- Job: carries torque from a robot wrist's reducer into the next link.
- Datum: the reducer's output face is z 0, positive toward the next link.
- Reducer output: 45 mm in diameter, eight M3 threads, 4.5 mm deep, on a 34 mm circle, for M3 x 12 cap screws. Fixed reducer housing round it, its face at z -3.
- The input shaft, 18 mm in diameter, turns in the middle at up to 3,000 rpm and stands out to z 1.
- A 12 mm wire tube, with a 13.04 mm press seat, is held in the middle and turns with the part.
- Next link: a 68 mm socket from z 0 to a floor at z 12 (open inside at least 60 mm). Eight radial M3 screws at z 6, their tips 27.7 mm from the axis, the first 22.5° from a 5.1 mm key slot; the slot's 5 mm pin sits at z 5 and stands 3 mm out.
- Torque 28 N m at peak. The joint must come apart for repair.
- 600 a year.

Torque passes through the face by friction. At 28 N m and a 17 mm radius, each of the eight screws must hold 206 N, which needs about 1.4 kN of clamping at a friction of 0.15. Aluminium 7075-T6 bears the small screw heads and holds the radial M3 threads better than 6061 would, at a third of steel's weight.

The body is a disc 67.9 mm in diameter and 12 mm thick, so it slides into the socket and meets its floor. A collar with a 45.02 mm bore centres it on the reducer. The collar is 2.5 mm long, 0.5 mm short of the fixed housing.

A recess of 21 x 2 mm keeps clear of the fast input shaft. The 13 mm bore takes the tube's press seat. Screw heads are sunk by 4 mm. The radial threads lie between them, and the 5 mm pin hole is 7 mm deep, so a 10 mm pin stands 3 mm out. Turning makes collar and bore in one set-up, which keeps the tube true; the holes are drilled after.

The model, in build123d:

```python
"""Small output flange.

Here the reducer's output face is z = -43, and the next link lies toward -z.
The large joint's sizes, the plugs, the zero marks and the extension serve other parts.
"""

from functools import cache
from types import SimpleNamespace
from build123d import *

POWER_PLUG = (7.5, 10)
PHASE_PLUG = (6, 3)
SIGNAL_PLUG = (3, 3)
TERMINAL = (3.8, 0)  # no power plug passes a wrist's wire tube, so there the two cores end in ferrules, in screw terminals
LARGE = SimpleNamespace(
    d=116, rim=70, top=86, ring_bore=96,  # barrel, its open end, top of the cap, orange ring
    neck=114, neck_face=72, socket=100, pocket=92, pocket_from=44, channel=14,  # neck
    radial=(4, 12), radial_count=12,  # countersunk screws under the band
    chamber=110.4, out=-61, seat=-40,  # bore at both ends, reducer's output face and seat
    gear_flange=110, gear_flange_t=9, gear_pcd=102, gear_body=90, gear_depth=27.5, gear_screw=(4, 16), gear_count=12,
    gear_out=76, out_pcd=57, out_sink=5, gear_shaft=35, gear_bore=29, gear_in=42, in_pcd=35.5, in_face=-6.5,
    stator=85, stack=23, stack_at=-3.5, winding=5.5, stator_rim=2.2, air_gap_d=63, rotor_bore=51,
    plate_at=27, plate_top=36, plate_pcd=98, plate_screw=(3, 16), bearing=(45, 58, 7), rotor_screw=(3, 50),
    pin_r=37.5, post_r=51.5, tube=(22, 2), wires=(2.6, 2.5),  # brake pin, posts, wire tube, a power core and the data lead
    lead_rise=14, lead_bend=11, lead_crown=(8, 5), tie_r=19,  # the bus from the wire tube over the support ring to its tie
    sockets={  # on the board's top, each with the way that its mouth faces
        "motor": (-24, 0, 180, POWER_PLUG), "tube power": (-1, -45, 90, POWER_PLUG), "neck power": (32, -24, 90, POWER_PLUG), "tube data": (10.5, -41, 90, SIGNAL_PLUG),
        "neck data": (23, 6, 0, SIGNAL_PLUG), "brake": (42, 24, 270, SIGNAL_PLUG), "encoder": (-42, -21, 90, SIGNAL_PLUG)})
SMALL = SimpleNamespace(
    d=80, rim=50, top=61, ring_bore=63,
    neck=78, neck_face=59, socket=68, pocket=62, pocket_from=31, channel=12,
    radial=(3, 10), radial_count=8,
    chamber=75, out=-43, seat=-24,
    gear_flange=74, gear_flange_t=7, gear_pcd=64, gear_body=54, gear_depth=26, gear_screw=(3, 12), gear_count=8,
    gear_out=45, out_pcd=34, out_sink=4, gear_shaft=18, gear_bore=14, gear_in=27, in_pcd=20.5, in_face=8.5,
    stator=60, stack=10, stack_at=8.5, winding=4.5, stator_rim=1.8, air_gap_d=43, rotor_bore=33,
    plate_at=24, plate_top=31, plate_pcd=67, plate_screw=(3, 12), bearing=(30, 37, 4), rotor_screw=(3, 30),
    pin_r=24.5, post_r=34.5, tube=(12, 1.5), wires=(2.2, 2),
    lead_rise=7, lead_bend=8, lead_crown=(6.5, 3.8), tie_r=15.5,
    sockets={
        "motor": (-17.5, 0, 180, PHASE_PLUG), "tube power": (-3.4, -29, 90, TERMINAL), "neck power": (18.5, -3, 0, TERMINAL), "tube data": (4.3, -30, 90, SIGNAL_PLUG),
        "neck data": (17, 4.7, 0, SIGNAL_PLUG), "brake": (26, 17, 270, SIGNAL_PLUG), "encoder": (-25.5, -14, 90, SIGNAL_PLUG)})
SPIGOT, RUN_GAP, BAND_T = 12, 0.5, 1  # neck spigot, gap between links, seal band
SLIP = 0.04
PILOT = 0.1
KEY_D = 5
KEY_L = 10
KEY_PROUD = 3
KEY_AT = 5
ZERO_MARK, MARK_ANGLE = (2.5, 0.75, 5), 90  # the dimples that a joint is mastered by: diameter, depth, distance from the seam; a housing's lies square to its neck
OUT_PILOT = 2.5
PITCH = {2.5: 0.45, 3: 0.5, 4: 0.7, 5: 0.8, 6: 1, 8: 1.25, 20: 1.5}
CORE = {2.5: 2.05, 3: 2.5, 4: 3.3, 5: 4.2, 6: 5, 8: 6.8, 20: 18.5}
CLEAR = {2.5: 2.9, 3: 3.4, 4: 4.5, 5: 5.5, 6: 6.6, 8: 9}
CAP_HEAD = {2.5: (4.5, 2), 3: (5.5, 2.5), 4: (7, 3), 5: (8.5, 4), 6: (10, 5), 8: (13, 6)}  # ISO 4762: head, key
UP = (Align.CENTER, Align.CENTER, Align.MIN)


def outline(points, plane=Plane.XY):
    """A closed polygon; a third number rounds that corner, or chamfers it if negative."""
    with BuildSketch() as sketch:
        with BuildLine():
            Polyline([p[:2] for p in points], close=True)
        make_face()
        for p in points:
            if len(p) == 3:
                corner = sketch.vertices().sort_by_distance((*p[:2], 0))[0]
                fillet(corner, p[2]) if p[2] > 0 else chamfer(corner, -p[2])
    face = sketch.sketch.face()
    return plane * (face if face.normal_at().Z > 0 else -face)


def section(*points):
    """The half section of a round piece, as (diameter, z), with the third number of outline."""
    return outline([(p[0] / 2, *p[1:]) for p in points], Plane.XZ)


@cache
def tapped(d, depth):
    """A blind tapped hole below z = 0, drilled three pitches deeper."""
    end = -depth - 3 * PITCH[d]
    with BuildPart() as hole:
        revolve(section((0, 0), (d, 0), (d, -depth), (CORE[d], -depth), (CORE[d], end), (0, end)), Axis.Z)
    return hole.part


def round_about(r, angles, z=0):
    return [Rot(0, 0, a) * Pos(r, 0, z) for a in angles]


def spaced(count, start=0):
    return [start + 360 * k / count for k in range(count)]


def radially(r, angles, z):
    """Places on a cylinder, each with its z pointing outward."""
    return [Rot(0, 0, a) * Pos(r, 0, z) * Rot(0, 90, 0) for a in angles]


def radial_angles(j):
    return spaced(j.radial_count, 180 / j.radial_count)


def key_pin(j, z=-KEY_AT, angle=0):
    """The inner end of a spigot's key pin."""
    return radially((j.socket - PILOT) / 2 + KEY_PROUD - KEY_L, [angle], z)[0]


SIZES = {"large": LARGE, "small": SMALL}


def socket_mark(d, angle):
    """The dimple beyond the band of a socket whose face is z = 0; the angle counts from its key slot."""
    return radially(d / 2, [angle], -SPIGOT - ZERO_MARK[2])[0]


def spigot_holes(j, z):
    return radially(j.socket / 2, radial_angles(j), z)


def tube_seat(j):
    return j.tube[0] + 1


LONG_FLANGE_MARK = Pos(0, 0, SMALL.out) * socket_mark(SMALL.d, MARK_ANGLE - 180)
size = "small"
extension = 0

j = SIZES[size]
d, end, collar = j.socket - PILOT, j.out - SPIGOT - extension, j.gear_out + 8
seat = j.neck - 2 * BAND_T  # only used with an extension, which carries a seal band
outside = [(seat, j.out), (seat, j.out - SPIGOT), (j.d, j.out - SPIGOT), (j.d, end + SPIGOT + RUN_GAP), (d, end + SPIGOT + RUN_GAP)] if extension else [(d, j.out)]
inside = [(j.out_pcd + 12, end), (j.out_pcd + 12, j.out - SPIGOT)] if extension else []
with BuildPart() as part:
    revolve(section((tube_seat(j), j.out - 2, -0.3), (j.gear_shaft + 3, j.out - 2), (j.gear_shaft + 3, j.out), (j.gear_out + SLIP / 2, j.out),
                    (j.gear_out + SLIP / 2, j.out + OUT_PILOT, -0.3), (collar, j.out + OUT_PILOT), (collar, j.out), *outside, (d, end, -0.5), *inside,
                    (tube_seat(j), j.out - SPIGOT, -0.5)), Axis.Z)
    with Locations([p * Rot(180, 0, 0) for p in round_about(j.out_pcd / 2, spaced(j.gear_count), j.out - SPIGOT)]):
        CounterBoreHole(CLEAR[j.radial[0]] / 2, CAP_HEAD[j.radial[0]][0] / 2 + 0.5, j.out_sink, SPIGOT)
    with Locations(spigot_holes(j, end + SPIGOT / 2)):
        add(tapped(j.radial[0], j.radial[1] - 2.5), mode=Mode.SUBTRACT)
    with Locations(key_pin(j, end + SPIGOT - KEY_AT)):
        Cylinder(KEY_D / 2, KEY_L, align=UP, mode=Mode.SUBTRACT)
    if extension:
        with Locations(LONG_FLANGE_MARK):
            Hole(ZERO_MARK[0] / 2, ZERO_MARK[1])

result = part.part
```
